This panel closes the front of a bench instrument below its touch screen. Sizes in mm: x right from the middle, y back from the front edge, z up from the bench.

- Opening: x -35 to 165.5, z 47 to 161.5. The face follows its neighbours, leaning 4° forward toward the top.
- Top cover: two tabs with front faces at y 12, 2.9 mm tapping screws at x -15 and 62, z 152.
- Tray: two upright 8.5 mm pegs at x 0 and 125, y 42, tops at z 63, locate the foot. In front of them a lip runs across behind the foot, its front at y 29.7 and its top at z 51.5.
- Circuit board: front face at y 12, 2.9 mm tapping screws at x 102, z 140 and x 146, z 125. Its USB-A socket faces right at x 152.5, z 145.
- A 5 mm stylus with an 8 mm head goes in from the right along y 10.6, z 102. A foam pad, 12 x 10 x 1.5, grips it.
- Flame class V-0; 3,000 a year.

The panel needs bosses, guides and a visible face in one piece, so it is injection-moulded in PC-ABS V0 with 3 mm walls. The mould opens front to back. Four 6.5 mm bosses with 2.3 mm pilot holes end at y 12 and meet the tabs and the board.

Two tongues, 18 mm wide, reach back over the tray's pegs. Their holes lie across the mould's opening direction, so they are drilled afterwards, at 9.2 mm. That leaves 0.7 mm of play on the pegs.

The USB and stylus pockets open through the right edge and need slides. The stylus runs in a 5.3 mm bore: an 11 mm long mouth aims it at a second guide, a 1.8 mm web at x 130. The pad fits between the two on the inside of the front wall, where the stylus squeezes it by 0.5 mm.

The model, in FreeCAD:

```python
"""Front panel."""

import math
import FreeCAD as App
import Part
from FreeCAD import Vector

WALL = 3
GAP = 0.8
DRAFT = 0.6
LEFT, RIGHT, SPLIT = -171, 165, -35  # outer edges of this panel and its left neighbour, and the seam between them
SEAM_Z, CHIN_Z, LEAN, BEVEL, RETURN = 161, 47.5, 4, (6.5, 11), 17  # top, bottom, overhang, edge bevel and depth of the front
LIP_Y = 29  # the foot ends here, 0.7 in front of the tray's lip
USB_Z = 145
STYLUS_AT = (10.6, 102)
NOTCH_X = 156
STYLUS_D = 5
PILOT = 2.3
BOSS = 6.5
BIG_BOSS = 8.4
FRONT_TABS = (-15, 62)
FRONT_TAB_AT = (12, 152)
PANEL_AT = (124, 12, 138)
PANEL_HOLES = [(-22, -13), (22, 2)]
TONGUES = [(0, 42), (125, 42)]
TONGUE_Z = 58


def tan(angle):
    return math.tan(math.radians(angle))


X, Y, Z = Vector(1, 0, 0), Vector(0, 1, 0), Vector(0, 0, 1)
BACKWARD = App.Rotation(Vector(-1, 0, 0), Z, Y, "ZXY")  # profile in -x and z, length along y
SIDEWAYS = App.Rotation(Y, Z, X, "ZXY")  # profile in y and z, length along x


def peg(at, way, d, length, draft=0):
    """A round boss or hole that narrows along its way by the draft."""
    if draft:
        return Part.makeCone(d / 2, d / 2 - length * tan(draft), length, Vector(*at), way)
    return Part.makeCylinder(d / 2, length, Vector(*at), way)


def outline(corners, place, inset=0):
    """A wire through the corners (u, v) of a convex profile that run counter-clockwise."""
    points, moved = [Vector(u, v, 0) for u, v in corners], []
    for k, p in enumerate(points):
        a = (points[k - 1] - p).normalize()
        b = (points[(k + 1) % len(points)] - p).normalize()
        half = a.getAngle(b) / 2
        moved.append(place.multVec(p + (a + b).normalize() * (inset / math.sin(half))))
    return Part.makePolygon(moved + moved[:1])


def oblong(w, h):
    return [(u * w / 2, v * h / 2) for u, v in ((-1, -1), (1, -1), (1, 1), (-1, 1))]


def prism(corners, at, turn, length, draft=0):
    """An extrusion from the plane that narrows by the draft."""
    place = App.Placement(Vector(*at), turn)
    way = turn.multVec(Z) * length
    if not draft:
        return Part.Face(outline(corners, place)).extrude(way)
    end = App.Placement(Vector(*at) + way, turn)
    return Part.makeLoft([outline(corners, place), outline(corners, end, abs(length) * tan(draft))], True, True)


def face_y(z):
    return (SEAM_Z - z) * tan(LEAN)


FRONT_PLAN = [(SPLIT + GAP / 2 + 0.2, 0), (RIGHT - BEVEL[0], 0), (RIGHT - 0.2, BEVEL[1]), (RIGHT, RETURN), (SPLIT + GAP / 2, RETURN)]


def fascia(plan, inset):
    """The body of a front piece, which overhangs toward the top; with an inset, the room behind it."""
    middle = sum(x for x, _ in plan) / len(plan)
    corners = [(x + math.copysign(inset / 10, x - middle), y + 2 * inset) if y == RETURN else (x, y) for x, y in plan]
    lean = Vector(0, -tan(LEAN), 1)
    bottom = App.Placement(Vector(0, 0, SEAM_Z) - lean * 125, App.Rotation())
    return Part.Face(outline(corners, bottom, inset)).extrude(lean * 130)


def front_shell(plan):
    x = [c[0] for c in plan]
    shell = fascia(plan, 0).cut(fascia(plan, WALL))
    sill = prism(oblong(max(x) - min(x) - 15, 5), ((max(x) + min(x)) / 2, face_y(CHIN_Z) + 2, CHIN_Z + 0.5), BACKWARD, 25, 1)
    shell = shell.fuse(sill).removeSplitter()
    room = prism([(-1, CHIN_Z + 0.35), (LIP_Y, CHIN_Z), (LIP_Y, SEAM_Z - 0.3), (-1, SEAM_Z)], (LEFT - 5, 0, 0), SIDEWAYS, 350)
    return shell.common(room)


def stud(x, z, y):
    """A screw boss behind a front piece that ends at y."""
    way = Vector(0, -1, 0)
    return peg((x, y, z), way, BOSS, y - face_y(z) - 1.5, -1), peg((x, y, z), way, PILOT, y - face_y(z) - 2.2, 0.5)


NOTCHES = [(face_y(USB_Z) + 7.3, USB_Z), STYLUS_AT]


def notch(y, z):
    return prism(oblong(9.6, 16), (NOTCH_X, y, z), SIDEWAYS, 12, -1)


def front_moulding():
    body = fascia(FRONT_PLAN, 0)
    blocks = [prism(oblong(14, 21.5), (NOTCH_X + 4, y + 7.4, z), BACKWARD, -14, -1).common(body) for y, z in NOTCHES]
    part = front_shell(FRONT_PLAN).fuse(blocks).removeSplitter()
    guides = [
        prism(oblong(1.8, 11), (NOTCH_X - 26, STYLUS_AT[0] + 5, STYLUS_AT[1]), BACKWARD, -10.5, -1),  # the stylus's second guide
        prism(oblong(9, 8.6), (NOTCH_X - 6.5, STYLUS_AT[0] + 4.3, STYLUS_AT[1]), BACKWARD, -9, -1),  # a long mouth aims it there
    ]
    tongues = [prism(oblong(18, WALL), (x, face_y(TONGUE_Z) + 2, TONGUE_Z), BACKWARD, y - face_y(TONGUE_Z) + 8, DRAFT) for x, y in TONGUES]  # drop over the tray's pegs
    part = part.fuse(guides + tongues).removeSplitter()
    part = part.cut([notch(*at) for at in NOTCHES] + [peg((NOTCH_X, *STYLUS_AT), Vector(-1, 0, 0), STYLUS_D + 0.3, 30)])
    part = part.cut(prism(oblong(3.6, 15.4), (NOTCH_X - 1.7, face_y(USB_Z) + 3.4, USB_Z), BACKWARD, 14, -1))  # USB-A socket
    studs = [stud(x, FRONT_TAB_AT[1], FRONT_TAB_AT[0]) for x in FRONT_TABS]
    studs += [stud(PANEL_AT[0] - u, PANEL_AT[2] + v, PANEL_AT[1]) for u, v in PANEL_HOLES]
    part = part.fuse([boss for boss, _ in studs]).removeSplitter()
    return part.cut([hole for _, hole in studs])


result = front_moulding().cut([peg((*at, TONGUE_Z - WALL), Z, BIG_BOSS + 0.8, 2 * WALL) for at in TONGUES]).removeSplitter()
Part.show(result)
```
